- Turns on a palletizing robot's swivel and carries the shoulder.
- Datum: swivel axis, x forward, z from the base's mounting face.
- Swivel reducer below: face z 262, spigot 262, fourteen M12 on a 286 circle.
- Centre gear 220 across, z 284–304; its bearing 115 outside, z 312–325. Cables rise through a 74 hole ending at z 352.
- Swivel motor: 180 square, face z 440, 137.5 from the axis at 118°; spigot 114.3, four M12 on 200.
- Shoulder axis: level, x 145, z 540. Reducer face y −50, spigot 260, sixteen M12 on 298. Motor face y 25, same motor.
- The lower arm's buffers, 203 from the shoulder axis, stop at 90.75° back and 135.75° forward.
- Swivel-stop dog: in front, 40 wide, radius 196–228, to z 226.
- Harness bracket: M8 at (−150, −120) and (−60, −185), z 340.
- Swivel pinion's bearing, in the tower: 72 outside, z 314–326. Cable tube's lip seal: 90 outside, z 328–338.
- Two cover plates, on pads 240 from the swivel axis at −90° and −160°: M8 at z 276 and 306. Motor lead clips: M6 at (−124, −40) and (95, 96), z 336.
- Peak torques: shoulder 9,300 N m, swivel 4,900 N m.
- Grease inside, IP54. 800 yearly.

Two grease rooms, a motor tower and an upright cheek have to hold their bores in line. One ductile-iron sand casting does that, at a volume that pays for a pattern. A weldment would need many tight seams round the grease.

Cables occupy the centre, so the swivel motor stands on a tower beside it. The cheek stands on a foot 50 thick and about 162 wide at its narrowest. The shoulder's 9,300 N m gives 9.3 x 10⁶ / (50 x 162² / 6) = 43 MPa there, before the buttress and front apron help.

The wall under the shoulder motor is 35 thick. Its blind M12 holes end 6 mm short of the grease. The table's rim is hollowed from below to walls of about 16, except near the pinion, the dog and the pads.

Lugs on the cheek meet the arm's buffers. A flat pad on the table's rim supports the casting while the shoulder seats are milled.

The part in CadQuery (millimetres):

```python
"""Turret."""

import math
import cadquery as cq

SHOULDER_OUT, SHOULDER_UP = 145, 540
LEAN_RANGE = (-90, 135)
PITCH = {6: 1, 8: 1.25, 12: 1.75}
TAP_DRILL = {6: 5, 8: 6.8, 12: 10.2}
SLIDE = 0.01
EDGE_BREAK = 0.5


def polar(r, angle):
    return r * math.cos(math.radians(angle)), r * math.sin(math.radians(angle))


def circle_of(pcd, count, first=0.0):
    return [polar(pcd / 2, first + 360 * k / count) for k in range(count)]


def up(z, x=0.0, y=0.0):
    return cq.Plane((x, y, z), (1, 0, 0), (0, 0, 1))


def down(z, x=0.0, y=0.0):
    return cq.Plane((x, y, z), (1, 0, 0), (0, 0, -1))


def flipped(plane):
    return cq.Plane(plane.origin, plane.xDir, plane.zDir * -1)


def turned_by(plane, angle):
    return plane.rotated((0, 0, angle))


def shifted(plane, z, x=0.0, y=0.0):
    return cq.Plane(plane.toWorldCoords((x, y, z)), plane.xDir, plane.zDir)


def tapped(bolts):
    """Plane, points, drill, depth, thread, thread depth, through."""
    size, length, grip, plane, points = bolts
    depth = length - grip + (3 if size > 10 else 2)
    drilled = math.ceil(depth + 3 * PITCH[size])
    return shifted(plane, -grip), points, TAP_DRILL[size], drilled, size, depth, False


def plug_hole(plane, depth):
    return plane, [(0, 0)], 9, depth, 10, 10, True  # M10 x 1


BIG_MOTOR = {"square": 180, "corner": 234, "plate": 18, "pcd": 200, "screw": 12, "pilot": 114.3}
SWIVEL_REDUCER = {"body": 262, "flange1": 72}  # heights from the carrier's face
SHOULDER_REDUCER = {"body": 260}
DECK_TOP = 190
SHEET_T = 3.04
HEAVY_T = 4.76
CLIP_TAB = 2
TABLE_UNDER, TABLE_TOP, HUB_TOP, NECK_TOP, TOWER_TOP = DECK_TOP + SWIVEL_REDUCER["flange1"], 318, 336, 352, 440
TABLE = [(0, TABLE_UNDER), (232, TABLE_UNDER), (230, TABLE_TOP, 14), (172, TABLE_TOP, 20), (150, HUB_TOP, 20), (72, HUB_TOP, 6), (66, NECK_TOP, 3), (0, NECK_TOP)]
TABLE_POCKET = [(166, TABLE_UNDER), (216, TABLE_UNDER), (213, 302, 8), (169, 302, 8)]
GEAR_MODULE, SWIVEL_PINION_TEETH, CENTRE_GEAR_TEETH = 2.5, 24, 86
TOWER_ANGLE = 118
TOWER_AT = turned_by(up(TOWER_TOP, *polar(GEAR_MODULE * (SWIVEL_PINION_TEETH + CENTRE_GEAR_TEETH) / 2, TOWER_ANGLE)), TOWER_ANGLE)
TOWER_ROOM = [(0, -164), (40, -164), (40, -128), (33, -128), (33, -113), (42, -98), (68, -86, 10), (68, -26, 10), (0, -26)]
NECK_BORE = 74
GEAR_ROOM_D, GEAR_ROOM_TOP = 236, 312
SHOULDER_AT = cq.Plane((SHOULDER_OUT, 0, SHOULDER_UP), (1, 0, 0), (0, -1, 0))  # z points to the lower arm's side
CHEEK_R, CHEEK_FACE, CHEEK_BACK, FOOT_BACK = 168, 50, -25, -4
CHEEK_SKIN, MOTOR_PAD = CHEEK_BACK + 3, (BIG_MOTOR["square"] + 2, BIG_MOTOR["corner"] + 2)
CHEEK = [(0, CHEEK_SKIN), (128, CHEEK_SKIN), (CHEEK_R, -12, 12), (CHEEK_R, CHEEK_FACE), (0, CHEEK_FACE)]
CHEEK_FRONT = [(79, -234), (75, -200, 40), (100, -148, 120), (146, -78)]
CHEEK_FOOT = [(-92, -226), *CHEEK_FRONT, (-120, -112), (-78, -166, 50)]
APRON = [(SHOULDER_OUT + x, SHOULDER_UP + z, *r) for x, z, *r in CHEEK_FRONT] + [(266, 462), (226, 396, 130), (200, 342, 50), (198, 306)]  # the cheek's front runs on round the motor
CHEEK_FLOOR = 10  # of the grease room, behind the blind holes of the motor's screws
CHEEK_ROOM = [(0, CHEEK_FLOOR), (108, CHEEK_FLOOR, 10), (112, CHEEK_FACE), (0, CHEEK_FACE)]
BUTTRESS, BUTTRESS_T, BUTTRESS_X = [(0, 306), (150, 306), (150, 314), (108, 345, 30), (104, 436, 30), (0, 446)], 18, 122
STOP_LUG, LEAN_OVERRUN = (130, 220, 42), 0.75  # from and to, along the lower arm; width; degrees past the range at which its pad lies flat on the lug
DOG = (196, 228, 40, 226)  # from, to, width, bottom
PAD_ANGLES = (-90, -160)
PAD_OUT = 240
PAD_Z = 291
REST_PAD = [(0, 200), (60, 200), (58, 244), (2, 244)]  # the turret lies on it while its cheek is milled
POSTS, POST_TOP = [(-150, -120), (-60, -185)], 340

# bolts: size, length, grip, plane, points; the plane lies under the heads
SWIVEL_CASE_BOLTS = (12, 50, 30, down(TABLE_UNDER - 30), circle_of(286, 16, 11.25 - TOWER_ANGLE)[1:-1])
SHOULDER_CASE_BOLTS = (12, 45, 25, shifted(SHOULDER_AT, CHEEK_FACE + 25), circle_of(298, 16, 11.25))
SWIVEL_MOTOR_AT = flipped(TOWER_AT)
SHOULDER_MOTOR_AT = shifted(SHOULDER_AT, CHEEK_BACK)
PAD_PLANES = [cq.Plane((*polar(PAD_OUT, a), PAD_Z), (*polar(1, a + 90), 0), (*polar(1, a), 0)) for a in PAD_ANGLES]
PAD_BOLTS = [(8, 16, SHEET_T, shifted(p, SHEET_T), [(0, 15), (0, -15)]) for p in PAD_PLANES]
TURRET_BRACKET_BOLTS = (8, 16, HEAVY_T, up(POST_TOP + HEAVY_T), POSTS)
LEAD_CLIPS_AT = [turned_by(up(HUB_TOP, x, y), a) for x, y, a in ((-124, -40, 0), (95, 96, 75))]  # they keep the swivel's twist off the motors' plugs
LEAD_CLIP_BOLTS = [(6, 12, CLIP_TAB, shifted(p, CLIP_TAB), [(0, 0)]) for p in LEAD_CLIPS_AT]
SWIVEL_PLUGS = [up(HUB_TOP, *polar(98, a)) for a in (205, 280)]  # grease and air come out here
SHOULDER_PLUGS = [flipped(shifted(SHOULDER_AT, CHEEK_SKIN, *polar(102, a))) for a in (0, 90)]


def motor_bolts(motor, at, length):
    return motor["screw"], length, motor["plate"], shifted(flipped(at), motor["plate"]), circle_of(motor["pcd"], 4, 45)


SWIVEL_MOTOR_BOLTS, SHOULDER_MOTOR_BOLTS = motor_bolts(BIG_MOTOR, SWIVEL_MOTOR_AT, 35), motor_bolts(BIG_MOTOR, SHOULDER_MOTOR_AT, 35)
TURRET_SEATS = [  # plane, diameter, depth, lead
    (down(TABLE_UNDER), SWIVEL_REDUCER["body"], 18, 1),  # swivel reducer pilot
    (down(GEAR_ROOM_TOP), 115 + SLIDE, 13, 1),  # centre bearing seat
    (down(325), 104, 3, 0),  # bearing relief
    (down(328), 90, 10, 1),  # lip seal seat
    (down(338), NECK_BORE, NECK_TOP - 338, 0),  # tube passage
    (TOWER_AT, BIG_MOTOR["pilot"], 26, 1),  # swivel motor pilot
    (shifted(TOWER_AT, -104), 72 + SLIDE, 24, 0),  # pinion bearing seat
    (shifted(SHOULDER_AT, CHEEK_FACE), SHOULDER_REDUCER["body"], 14, 1),  # shoulder reducer pilot
    (flipped(SHOULDER_MOTOR_AT), BIG_MOTOR["pilot"], CHEEK_FLOOR - CHEEK_BACK, 1),  # shoulder motor pilot
]
TURRET_HOLES = [
    tapped(SWIVEL_CASE_BOLTS),
    tapped(SHOULDER_CASE_BOLTS),
    tapped(SWIVEL_MOTOR_BOLTS),
    tapped(SHOULDER_MOTOR_BOLTS),
    tapped(TURRET_BRACKET_BOLTS),
    *[tapped(b) for b in PAD_BOLTS],
    *[tapped(b) for b in LEAD_CLIP_BOLTS],
    *[plug_hole(p, HUB_TOP - GEAR_ROOM_TOP) for p in SWIVEL_PLUGS],
    *[plug_hole(p, CHEEK_FLOOR + 6 - CHEEK_SKIN) for p in SHOULDER_PLUGS],
]
ARM_STOP_WIDTH = 50
STOP_PAD_H = 9


def sketch(points):
    """A face through points (x, y) or (x, y, corner radius)."""
    face = cq.Face.makeFromWires(cq.Wire.makePolygon([cq.Vector(*p[:2]) for p in points], close=True))
    for x, y, r in (p for p in points if len(p) > 2 and p[2]):
        corner = min(face.Vertices(), key=lambda v: (v.Center() - cq.Vector(x, y)).Length)
        face = face.fillet2D(r, [corner])
    return cq.Sketch().face(face.outerWire())


def oblong(width, height, r=0.0, x=0.0, y=0.0):
    a, b = width / 2, height / 2
    return [(x - a, y - b, r), (x + a, y - b, r), (x + a, y + b, r), (x - a, y + b, r)]


def cornered(square, across):
    """A square with its corners cut back to a diagonal of across."""
    a, b = square / 2, across / math.sqrt(2) - square / 2
    return [(a, -b), (a, b), (b, a), (-b, a), (-a, b), (-a, -b), (-b, -a), (b, -a)]


def turn(profile, plane=up(0), angle=360):
    """The solid that a profile of (radius, height) sweeps about the plane's z."""
    section = cq.Plane(plane.origin, plane.xDir, plane.yDir * -1)
    return cq.Workplane(section).placeSketch(sketch(profile)).revolve(angle, (0, 0, 0), (0, 1, 0))


def prism(profile, z0, z1, plane=up(0), taper=0.0):
    return cq.Workplane(shifted(plane, z0)).placeSketch(sketch(profile)).extrude(z1 - z0, taper=taper)


def boss(d, z0, z1, plane, draft=3):
    """A drafted round boss, d across at its top z1."""
    return turn([(0, z0), (d / 2 + abs(z1 - z0) * math.tan(math.radians(draft)), z0), (d / 2, z1), (0, z1)], plane)


def drill(body, tables):
    for plane, points, d, depth, tap, tap_depth, through in tables:
        r, over = d / 2, 0.5 if through else 0
        point = 0 if through else r / math.tan(math.radians(59))
        mouth = [(tap / 2, over), (tap / 2, -tap_depth)]
        shank = [(r, -tap_depth), (r, -depth - over)]
        tool = turn([(0, over), *mouth, *shank, (0, -depth - over - point)]).val()
        body = body.cut(cq.Workplane(plane).pushPoints(points).eachpoint(lambda loc: tool.moved(loc), True))
    return body


def bore(body, seats):
    for plane, d, depth, lead in seats:
        r = d / 2
        mouth = [(r + lead, 0), (r, -lead)] if lead else [(r, 0)]
        body = body.cut(turn([(0, 0), *mouth, (r, -depth), (0, -depth)], plane))
    return body


def faces_in(body, plane):
    return [f for f in body.faces("%PLANE").vals() if f.normalAt().dot(plane.zDir) > 0.9999 and abs(plane.toLocalCoords(f.Center()).z) < 0.001]


def break_edges(body, *planes, size=EDGE_BREAK):
    """Chamfers the outlines of the faces that lie in these planes."""
    edges = [edge for plane in planes for face in faces_in(body, plane) for edge in face.outerWire().Edges()]
    return body.newObject(edges).chamfer(size)


TOWER_PLAN = [(*p, 14) for p in cornered(BIG_MOTOR["square"] + 8, BIG_MOTOR["corner"] + 10)]


def turret_body():
    body = (
        turn(TABLE)
        .union(prism(TOWER_PLAN, TABLE_UNDER - TOWER_TOP, 0, TOWER_AT, taper=1))
        .union(turn(CHEEK, SHOULDER_AT))
        .union(prism([(*p, 10) for p in cornered(*MOTOR_PAD)], CHEEK_BACK, CHEEK_SKIN, SHOULDER_AT))
        .union(prism(CHEEK_FOOT, FOOT_BACK, CHEEK_FACE - 4, SHOULDER_AT))
        .union(prism(BUTTRESS, BUTTRESS_X - BUTTRESS_T / 2, BUTTRESS_X + BUTTRESS_T / 2, cq.Plane.named("YZ")))
    )
    apron = turn(APRON, up(0, 0, -FOOT_BACK), 60)
    body = body.union(apron.intersect(prism(BUTTRESS, 0, 2 * SHOULDER_OUT + 10, cq.Plane.named("YZ"))))
    near, far, width = STOP_LUG
    aside = ARM_STOP_WIDTH / 2 + STOP_PAD_H + width / 2
    for way, end in zip((-1, 1), LEAN_RANGE):  # the lower arm's pads meet these just past its range
        lug = oblong(far - near, width, 6, (near + far) / 2, -way * aside)
        body = body.union(prism(lug, FOOT_BACK + 2, CHEEK_FACE - 6, turned_by(SHOULDER_AT, 90 - end - way * LEAN_OVERRUN)))
    near, far, width, bottom = DOG
    body = body.union(prism(oblong(far - near, width, 6, (near + far) / 2), 0, TABLE_UNDER - bottom, down(TABLE_UNDER), taper=3))
    for angle in PAD_ANGLES:
        pad = [(200, -22), (PAD_OUT, -18), (PAD_OUT, 18), (200, 22)]
        body = body.union(prism(pad, TABLE_UNDER, TABLE_TOP + 4, turned_by(up(0), angle)))
    body = body.union(prism(REST_PAD, TABLE_UNDER, TABLE_TOP + 4))
    for x, y in POSTS:
        body = body.union(boss(26, TABLE_TOP - 6, POST_TOP, up(0, x, y), 6))
    return body


def table_rim(body):
    """The three long arcs of the table's lower edge, between tower and pads."""
    return sorted(faces_in(body, down(TABLE_UNDER))[0].outerWire().Edges(), key=lambda e: e.Length())[-3:]


turret = turret_body()
turret = break_edges(turret, TOWER_AT, shifted(SHOULDER_AT, CHEEK_FACE))
turret = turret.newObject(table_rim(turret)).chamfer(EDGE_BREAK)

# The hollow under the table's rim, which stops short of the pinion, the dog and the pads.
for start, sweep in ((16, 82), (138, 55), (207, 56), (277, 67)):
    turret = turret.cut(turn(TABLE_POCKET, turned_by(up(0), start), sweep))

turret = (
    turret
    .cut(turn([(0, TABLE_UNDER), (GEAR_ROOM_D / 2, TABLE_UNDER), (GEAR_ROOM_D / 2, GEAR_ROOM_TOP, 4), (0, GEAR_ROOM_TOP)]))
    .cut(turn(TOWER_ROOM, TOWER_AT))
    .cut(turn(CHEEK_ROOM, SHOULDER_AT))
)
turret = bore(turret, TURRET_SEATS)
turret = drill(turret, TURRET_HOLES)

result = turret
```
